- Holds a GPS receiver level and face up inside the right side of a small glider's body, close under the top skin.
- Datum: x to the right of the centreline, y aft from the nose, z up from the ground.
- Only support: an upright post of the keel, its face at x 43, from y 156 to 178. The keel is open on both sides of the post.
- Receiver: 28 × 28 × 8 mm, 12 g, centred at x 63, y 168. It sits on a foam pad 25 mm square and 3 mm thick, whose underside is at z 106.
- Top skin: its inside is at about z 127 over the receiver's outer edge.
- Load: 4 g in flight, 0.5 N. The shelf has no duty after touchdown.
- Dry. 100 a year, without tooling.

With one wall to hang from, an angle is enough, with its fold stiffened by hot glue: a single piece of 1.5 mm card, laser-cut, scored and folded once. A flat plate tabbed into the post would need a slot in it and would still tilt.

The shelf reaches 36 mm from the keel, so it ends 2 mm past the receiver. It is 30 mm wide, 1 mm more than the receiver on each side. The other leg hangs 22 mm down the post and gives about 22 × 19 mm of glue below the fold.

The scored fold is the weakest line, with 1.25 mm of card left. Flat card of that thickness would see only 0.5 × 18.4 / (30 × 1.25² / 6) = 1.2 MPa in flight, but scoring and folding break the plies, so the line is a hinge and not a stiff corner. By itself it would not hold the receiver level: the shelf would spring up after folding and nod under load, and every 5° moves its outer edge by 3 mm. So a fillet of hot glue with 6 mm legs runs along the inside of the fold, over the full 30 mm. The card is first folded well past square, so that it hardly springs against the glue, and then held square until the glue sets. The fold's inside radius of 1.5 mm takes 0.6 mm of the fillet's 4.2 mm throat. The 3.6 mm left see 0.5 × 18.4 / (30 × 3.6² / 6) = 0.14 MPa, which glue and card take easily. A hard landing may bend it, which no longer matters.

The model, in FreeCAD:

```python
"""GPS shelf. An angle glued to the right keel, which holds the receiver close under the top skin.
The origin is on the keel's face, at the middle of the shelf's width and level with its top: x 43, y 168, z 106 in the brief.
Here the shelf reaches toward -x, which is the glider's right; y runs aft and z up.
A fillet of hot glue with 6 mm legs, which isn't drawn, stiffens the inside of the fold."""

import math
import FreeCAD as App
import Part
from FreeCAD import Vector

BOARD = 1.5  # thickness of the card
SCORE_WIDTH, SCORE_DEPTH = 0.6, 0.25  # every fold is scored on its outer face
SHELF_WIDTH = 30
SHELF_REACH = 36
SHELF_LEG = 22


def point(x, z):
    return Vector(x, -SHELF_WIDTH / 2, z)


def line(*ends):
    return Part.LineSegment(*[point(x, z) for x, z in ends]).toShape()


def bend(centre, radius):
    """A quarter turn from the top of the fold to its +x side."""
    middle = radius * math.sqrt(0.5)
    return Part.Arc(
        point(centre, centre + radius),
        point(centre + middle, centre + middle),
        point(centre + radius, centre),
    ).toShape()


radius = max(BOARD, SCORE_WIDTH / math.radians(90))  # inside the fold
centre = -BOARD - radius  # both x and z of the fold's axis
scored = -SCORE_DEPTH

profile = Part.Wire([
    line((-SHELF_REACH, 0), (centre, 0)),
    line((centre, 0), (centre, scored)),
    bend(centre, radius + BOARD - SCORE_DEPTH),
    line((scored, centre), (0, centre)),
    line((0, centre), (0, -SHELF_LEG)),
    line((0, -SHELF_LEG), (-BOARD, -SHELF_LEG)),
    line((-BOARD, -SHELF_LEG), (-BOARD, centre)),
    bend(centre, radius),
    line((centre, -BOARD), (-SHELF_REACH, -BOARD)),
    line((-SHELF_REACH, -BOARD), (-SHELF_REACH, 0)),
])

result = Part.Face(profile).extrude(Vector(0, SHELF_WIDTH, 0))
Part.show(result)
```
